When an operator lowers a 35 kg gripper over a steel horn, the horn must find its way into the clamp's throat without scraping the clamp's steel. This part guides the horn's front face, one on each side of the clamp's middle.

Positions are (y, z), y toward the operator, z up, from the centre of the bar above:
- Steel cheek: throat edge y −38, lower edge z −217.
- Horn in place: front face y −26. It may arrive 15 mm too far forward.
- Space between the cheek and a hardened track beside it: 10.2 mm. The part also keeps the track centred.
- Two 10 mm shoulder screws cross at (−104, −208) and (−48, −208).
- A clamp arm's tip swings in the same space, 77.7 mm from a pivot at (−70, −124).
- Worst load: the gripper's whole weight, 340 N, on one part.
- 160 a year.

The horn slides on this piece and sometimes lands on it, so I want a tough plastic that won't mark the part. Acetal plate, 10 mm thick, fills the 10.2 mm space and centres the track. Extruded plate sold as 10 mm is usually some tenths thicker and would not go in, so the plate is planed to 10 ± 0.1 mm first. All the shaping is in the outline, so it is laser cut, and the two 10.1 mm screw holes are drilled.

The guiding edge stands at y −36, 2 mm proud of the steel. Below it a ramp runs back 11 mm over 23 mm of height to a toe at z −238, 21 mm under the cheek. A horn up to about 20 mm too far forward still meets the ramp. If the gripper's weight lands on the toe's flat, about 8 × 10 mm, the pressure is 4 MPa.

The arm's tip would strike a straight top edge. I hollow it to a radius of 78.7 mm about the pivot, which leaves 1 mm of clearance.

CAD program (build123d, mm):

```python
"""Lead in shoe."""

from functools import cache
from math import hypot
from build123d import *

THROAT_FRONT = -38
CLAMP_LOW = -217
PIVOT = (-70, -124)
ARM_FOOT = 38
ARM_DROP = 60
THRUST_PAD = (8, 6)
SHOE_T, SHOE_Y, SHOE_TOE = 10, THROAT_FRONT + 2, (-47, -238)
TRACK_Y = (-116, THROAT_FRONT)
TRACK_BOLTS, TRACK_HOLE = [(-104, -208), (-48, -208)], 10.1  # for shoulder screws ISO 7379


def profile(corners, plane=Plane.XY):
    """A closed outline through (x, y) or (x, y, corner radius)."""
    points = [tuple(c[:2]) for c in corners]
    if sum(a[0] * b[1] - a[1] * b[0] for a, b in zip(points, points[1:] + points[:1])) < 0:
        points.reverse()
    with BuildSketch(plane) as sketch:
        Polygon(*points, align=None)
        for x, y, r in (c for c in corners if len(c) == 3 and c[2]):
            fillet(sketch.vertices().sort_by_distance((x, y, 0))[0], r)
    return sketch.sketch


@cache
def make_lead_in_shoe():
    """Own x points toward the operator and own y up, from the bar's centre. Centres the track between the cheeks. Its toe leads the horn into the throat, and its heel keeps it off the steel; the thrust pad swings over its hollow."""
    (front, _), (toe_y, toe_z), top = TRACK_Y, SHOE_TOE, TRACK_BOLTS[0][1] + 10
    with BuildPart() as shoe:
        extrude(profile([(front + 2, top, 3), (SHOE_Y, top, 2), (SHOE_Y, CLAMP_LOW + 2, 10), (toe_y, toe_z, 3), (toe_y - 12, toe_z, 3), (toe_y - 22, CLAMP_LOW, 6), (front + 2, CLAMP_LOW, 3)]), SHOE_T)
        with Locations(PIVOT):
            Hole(hypot(ARM_FOOT + THRUST_PAD[1], ARM_DROP + THRUST_PAD[0] / 2) + 1)
        with Locations(*TRACK_BOLTS):
            Hole(TRACK_HOLE / 2)
    return shoe.part


result = make_lead_in_shoe()
```
